- Seals a robot vacuum's dust bin against the wall in front of it, round two openings, each time the bin slides in.
- Datum: the bin's centreline, and the lower edge of the dirt mouth.
- Dirt mouth: 80 wide, heights 0 to 14.5. Clean-air port: 76 wide, heights 23 to 33. Corner radii 3, both centred.
- Wall and bin face are flat and parallel, 3.4 apart when the bin is shut.
- Round the clean-air port the sheet lies on the end of an air duct, which stands in a window of the wall, 82.4 wide and from 20.4 to 35.7 high. The lower edge of the duct's end lies up to 0.3 back from the wall's face.
- Round each opening the bin carries a bead, 1.2 wide at its root, 0.6 at its tip and 1.4 high, starting 1 outside the edge.
- Up to 2 kPa of suction; the two openings must not leak into each other.
- Push-back on the bin: at most 10 N.
- Room on the wall: 100 wide, from −6 to 38 high.
- Dust, hair, thousands of closings. 60,000 a year.

With the bin shut, 2.0 is left under each bead and 3.4 elsewhere. A sheet 3 thick is therefore pressed by 1 under the beads only, and the bin's face stays 0.4 clear of it. Where the duct's end lies back, the port's bead still presses the sheet by 0.7.

That keeps the force low, but not low enough with every 2A0 foam. The beads run about 370 mm in all, and each also draws down the foam beside it, so the load spreads over a strip about 2.4 wide: 370 × 2.4 = 888 mm². Soft closed-cell EPDM, ASTM D1056 2A0, may take up to 14 kPa at a quarter's squeeze and so nearly 19 kPa at a third, or about 17 N. That is 7 N too much. Before the part is made, the foam must be ordered as 2A0 with at most 6 kPa at a quarter's squeeze; at a third that is about 8 kPa, or 7 N. Closed cells also keep air from seeping through the sheet.

One piece covers both openings, 92 × 41 with corners of 4, die-cut and glued to the wall. The bar between the openings is 8.5 high and takes a bead from each, so they are sealed from each other. Outside the beads at least 1.8 of foam is left to hold the edge down.

The part in CadQuery (millimetres):

```python
"""Bin gasket. Soft closed-cell EPDM, ASTM D1056 2A0, with at most 6 kPa at a quarter's squeeze.
x runs across from the bin's centreline and y runs up, with the dirt mouth's lower edge at y = 23; z = 0 is the glued face."""

import cadquery as cq

MOUTH_X, MOUTH_Z = 40, (23, 37.5)
PORT_X, PORT_Z, GASKET_T = 38, (46, 56), 3


def block(x0, x1, y0, y1, r):
    return (
        cq.Workplane("XY")
        .center((x0 + x1) / 2, (y0 + y1) / 2)
        .rect(x1 - x0, y1 - y0)
        .extrude(GASKET_T)
        .edges("|Z")
        .fillet(r)
    )


def dirt_mouth():
    """Drawn in x and y, like the clean-air port."""
    return block(-MOUTH_X, MOUTH_X, MOUTH_Z[0], MOUTH_Z[1], 3)


def air_port():
    return block(-PORT_X, PORT_X, PORT_Z[0], PORT_Z[1], 3)


gasket = (
    block(-MOUTH_X - 6, MOUTH_X + 6, MOUTH_Z[0] - 4, PORT_Z[1] + 4, 4)
    .cut(dirt_mouth())
    .cut(air_port())
)

result = gasket
```
